Three identical axles carry the plastic gears of a small greased gearbox, so we need 6,000,000 a year. Measure from the upper face of the floor plate.

The floor plate is 0.6 thick, with a 1.0 hole countersunk to 1.5 over the lowest 0.25. The pin must be fixed there for good, square to the plate and flush beneath. The gear has a 1.05 bore and is 5.4 long. Its lower face, 1.6 across, must run at 0.3 above the plate.

The front plate lies from 5.9 to 6.7. Its hole is 1.05, widened to 1.65 at the underside, and the pin must not stand above it. All three pins enter their holes blind, up to 0.5 mm off line.

When someone forces the output, the teeth push a pin sideways with up to 30 N. Air in the gearbox is damp.

The load sets the wire. With 30 N at the middle of a 5.9 mm span, the moment is 44 N mm, or about 450 MPa in a 1.0 mm pin. Annealed 304 would bend at roughly half that, so the pin is cold headed from cold-drawn 304 wire. The bright drawn surface serves as the journal without grinding, and stainless copes with the damp.

Heading also forms a flange, 1.6 across and 0.3 thick. It squares the pin on the floor plate and carries the gear at the height asked. The foot is riveted into the countersink, filling it to 1.5 across and ending flush.

The pin ends level with the front plate's outer face, so it uses the hole's full depth. Its tip is chamfered by 0.2. Together with the 0.3 flare of the hole, that catches the 0.5 mm of error.

The part in CadQuery (millimetres):

```python
"""Gear pin."""

import cadquery as cq

CAN_H = 19
CAN_T = 0.7
FOIL_T = 0.1
POLE_T = 0.6
BAY_H = 4.6
GEAR_PLATE_T = 0.6
PIN_D, PIN_POINT = 1, 0.2
PIN_FLANGE_D, PIN_FLANGE_H, PIN_RIVET_D = 1.6, 0.3, 1.5  # the flange squares a gear pin, and its foot is riveted flush
CAN_Z = FOIL_T
FACE_Z = CAN_Z + CAN_H
MIDDLE_Z = CAN_Z + CAN_T + BAY_H + POLE_T
BOBBIN_END = POLE_T + BAY_H
GEAR_PLATE_Z = MIDDLE_Z + BOBBIN_END + POLE_T
PIN_RIVET_H = (PIN_RIVET_D - PIN_D) / 2


def gear_pin_profile(riveted):
    """Half section, from the foot to the tip; z = 0 under the flange."""
    r, head, top = PIN_D / 2, PIN_RIVET_D / 2, FACE_Z - GEAR_PLATE_Z - GEAR_PLATE_T
    if riveted:
        foot = [(0, -GEAR_PLATE_T), (head, -GEAR_PLATE_T), (r, PIN_RIVET_H - GEAR_PLATE_T)]
    else:
        end = -GEAR_PLATE_T - PIN_RIVET_H * ((head / r) ** 2 + head / r - 2) / 3
        foot = [(0, end), (r, end)]
    return foot + [(r, 0), (PIN_FLANGE_D / 2, 0), (PIN_FLANGE_D / 2, PIN_FLANGE_H), (r, PIN_FLANGE_H), (r, top - PIN_POINT), (r - PIN_POINT, top), (0, top)]


riveted = True

result = (
    cq.Workplane("XZ")
    .polyline(gear_pin_profile(riveted))
    .close()
    .revolve(360, (0, 0, 0), (0, 1, 0))
)
```
